A small toy robot drives on two front wheels and needs tyres that grip smooth floors. The wheel's acetal rim is 16 mm across and 4 mm wide, with a ridge round its middle 1.2 mm wide and 17.2 mm across; the axle stands 10 mm above the floor. From the rim's inner edge, the slot in the housing's floor through which the wheel passes runs from 1.1 mm inside to 5.2 mm outside. The underside of that floor is 2.3 mm above the ground, and the housing hides the wheel from there up. Each tyre carries about 1.5 N and should grip to about 1 N of thrust without slipping on its rim. Workers fit it by hand, without glue, and a child must not be able to roll it off. Two per toy, so 400,000 a year.

Grip and a stretch fit both call for a soft material. Thermoplastic elastomer gives them and can be injection moulded in seconds, without curing.

The axle height sets the outside at 20 mm, and the width follows the rim's 4 mm, which leaves over 1 mm in the slot on both sides. The bore is 15.5 mm, 3% under the rim, so the tyre always pulls tight and thrust doesn't spin it on the wheel. Stretched like this it measures about 20.4 mm outside, which lifts the axle by 0.2 mm at most and does no harm. A groove 0.6 mm deep in the middle takes the rim's ridge, which holds it sideways as the toy drives and turns.

To go on, the bore must pass the ridge: 17.2 / 15.5 is a stretch of 11%, easy by hand with this material. The same stretch lets the tyre be stripped off the mould's core, so the groove needs no moving parts. The wall is 2.2 mm thick, and 1.6 mm over the groove. The outer edges are rounded to 0.8 mm, which eases the scrub when the wheels turn on the spot.

What goes on easily by hand can come off by hand, so the ridge alone doesn't stop a child. The housing helps: only the lowest 2.5 mm of the wheel shows, the tyre's stretch included, and where the tyre passes through the slot it can shift little over 1 mm, while it must shift 2.6 mm to leave the ridge. Whether a fingernail can still pry it off at the part that shows must be tried on the first toys.

CAD program (CadQuery, mm):

```python
"""Tyre. Three in a hundred smaller than its rim, with a groove for the ridge."""

import cadquery as cq

WHEEL_R, RIM_R, TYRE_WIDTH = 10, 8, 4
TYRE_START, RIDGE_WIDTH, RIDGE_HEIGHT = 1.4, 1.2, 0.6  # from the hub's inner end; the ridge keeps the tyre on

RIDGE_Z = TYRE_START + (TYRE_WIDTH - RIDGE_WIDTH) / 2

seat, low = 0.97 * RIM_R, RIDGE_Z - TYRE_START
groove = cq.Workplane("XY", origin=(0, 0, low)).circle(seat + RIDGE_HEIGHT).extrude(RIDGE_WIDTH)
tyre = (
    cq.Workplane("XY")
    .circle(WHEEL_R)
    .extrude(TYRE_WIDTH)
    .faces("<Z or >Z")
    .edges()
    .fillet(0.8)
    .faces(">Z")
    .workplane()
    .hole(2 * seat)
    .cut(groove)
)

result = tyre
```
